Requirements for the piece that a cabinet key turns. Heights are from the door's face, positions from the key's axis.
- Key: 5 mm double-bar to DIN 43668. Allow a 9.6 mm barrel round a 5 mm pin, with bars 14 mm across and 2.8 mm wide, 6 mm deep.
- It is shut in between a base plate, 0 to 2 mm high, with a 6.4 mm hole, and a deck, 8 to 10.2 mm high, with a 17.4 mm hole.
- The base also has an arc slot, 4.3 mm wide at 7.5 mm radius and centred straight above the axis, that allows 35 degrees either way.
- A sprung bolt surrounds it. One bar of the bolt rests 6 mm below the axis, pressed up with about 4 N. A turn either way must push it down by at least 4 mm, and it must turn the key back when released.
- The bolt leaves 11.3 mm either side.
- Exposed to weather whenever the key cover is open; 8,000 a year.

Keyway, cam and stop fit in one small die casting in zinc, chromed because it is seen and gets wet.

The cam is a disc of 11 mm radius with a flat 6 mm from the axis, on which the bolt's bar rests. Turned 35 degrees, the flat's corner pushes the bar down 4.2 mm. The corner is then still 4.1 mm to one side of the axis, so the bar's push can turn the key back, provided friction stays low. At 57 degrees it would stand dead centre and stay there, which is why the stop matters. A 4 mm stud in the base's arc slot provides it, and the flat works the same either way.

A 17 mm neck turns in the deck and a 6 mm spigot in the base, so the piece needs no fastener. The keyway is 6 mm deep and leaves a 2 mm floor. Its mouth is 0.6 mm larger than the key, 10.2 mm for the barrel and 14.6 x 3.4 mm for the bars, because its 2 degree draft takes off 0.4 mm by the floor. With the key's own sizes at the mouth, that would leave 9.2 mm for the 9.6 mm barrel and 2.4 mm for the 2.8 mm bars, and the key couldn't go in. Now it has nearly 0.2 mm of play at the floor, and the walls round it are still 1 mm thick. The corners for the bars are rounded by only 0.4 mm, so that square-edged bars reach the floor too. A second, shallow flat opposite the first keeps the stub of the casting gate clear of the bolt.

CAD program (build123d, mm):

```python
"""Key insert. The bolt rests on the flat of the cam; a turn either way draws it back."""

from build123d import *

DRAFT = 1
PLAY = 0.2
BASE_THICK = 2
DECK_UNDER, DECK_TOP = 8, 10.2
CAM_R = 11
CAM_FLAT = 6
GATE_FLAT = 10
KEY_NECK = 17
KEY_SPIGOT = 6
KEY_PIN, KEY_BARREL, KEY_BARS, KEY_DEEP = 5, 9.6, (14, 2.8), 6  # double-bar key on a 5 mm pin, DIN 43668
KEY_ROOM = 0.6  # round the key at the mouth; the draft takes off 0.4 by the floor
KEY_STUD_R = 7.5
KEY_STUD_D = 4


def prism(length, width, height, corner=0, at=(0, 0, 0), draft=DRAFT):
    """A block that stands on `at`, or hangs from it if its height is negative, and narrows by the draft."""
    with BuildPart() as block:
        with BuildSketch():
            if not corner:
                Rectangle(length, width)
            elif 2 * corner == length == width:
                Circle(corner)
            elif 2 * corner == width:
                SlotOverall(length, width)
            else:
                RectangleRounded(length, width, corner)
        extrude(amount=abs(height), taper=draft)
    return Pos(at) * Rot(180 * (height < 0), 0, 0) * block.part


def post(d, height, at=(0, 0, 0), draft=DRAFT):
    return prism(d, d, height, d / 2, at, draft)


cam_top = DECK_UNDER - PLAY
with BuildPart() as key:
    add(post(2 * CAM_R, BASE_THICK - cam_top, (0, 0, cam_top)))
    add(prism(4 * CAM_R, 2 * CAM_R, cam_top, 0, (0, -CAM_FLAT - CAM_R + 0.1, 0)), mode=Mode.SUBTRACT)
    add(prism(4 * CAM_R, 2 * CAM_R, cam_top, 0, (0, GATE_FLAT + CAM_R, 0)), mode=Mode.SUBTRACT)  # keeps the gate's stub off the bolt
    add(post(KEY_NECK, DECK_TOP - DECK_UNDER, (0, 0, cam_top)))
    add(post(KEY_SPIGOT, PLAY - BASE_THICK, (0, 0, BASE_THICK)))
    add(post(KEY_STUD_D, PLAY - BASE_THICK, (0, KEY_STUD_R, BASE_THICK)))
    add(post(KEY_BARREL + KEY_ROOM, -KEY_DEEP, (0, 0, DECK_TOP - PLAY), 2), mode=Mode.SUBTRACT)
    add(prism(KEY_BARS[0] + KEY_ROOM, KEY_BARS[1] + KEY_ROOM, -KEY_DEEP, 0.4, (0, 0, DECK_TOP - PLAY), 2), mode=Mode.SUBTRACT)
    add(post(KEY_PIN, KEY_DEEP - 0.5, (0, 0, DECK_TOP - PLAY - KEY_DEEP), 2))

result = key.part
```
